Wheelchairs climb a bus ramp in rain and frost, and this part gives the ramp's inner aluminium panel its grip. Measured out from the ramp's main hinge pin, the hinge leaf ends at 27 mm and stands 3 mm above the panel, and a cover plate 2 mm thick starts at 677 mm; the panel is flat for 423 mm either side of the centre line, where its edges begin to bend up. Flush rivet heads and two corner reliefs of 15 mm radius, centred 83 mm out at the flat's edges, lie in this area, the loaded chair weighs up to 363 kg, the panel comes to rest on this face when the ramp is folded into the floor, and 800 are wanted each year.

Grip over a wide flat area, with almost no added height, calls for a sheet and not a pattern in the metal. I use 1 mm PVC grit sheet with its own elastic adhesive over the whole back, so that water cannot creep under and turning wheels cannot drag it off.

At 1 mm it stays below both neighbours, the 3 mm hinge leaf and the 2 mm cover plate, and neither exposes its edge to a wheel. It runs from 28 to 676 mm, leaving a 1 mm gap at each end for cutting and laying. It is 846 mm wide and stops where the bends start, because a stiff grit sheet would lift on a curve.

One unbroken piece covers the rivet heads and the inner part of the reliefs. It also spreads the contact when the panel comes to rest. A knife cuts the outline from the back, with R2 corners so that they do not peel.

The part in CadQuery (millimetres):

```python
"""Rear tread."""

import cadquery as cq

PLATE_R = 9
INNER = 432
TREAD = 1
FLAT = INNER - PLATE_R
BRIDGE = (677, 748)
MAIN_LEAF = 27

x0, x1 = MAIN_LEAF + 1, BRIDGE[0] - 1

result = (
    cq.Workplane("XY")
    .center((x0 + x1) / 2, 0)
    .rect(x1 - x0, 2 * FLAT)
    .extrude(TREAD / 2, both=True)
    .edges("|Z")
    .fillet(2)
)
```
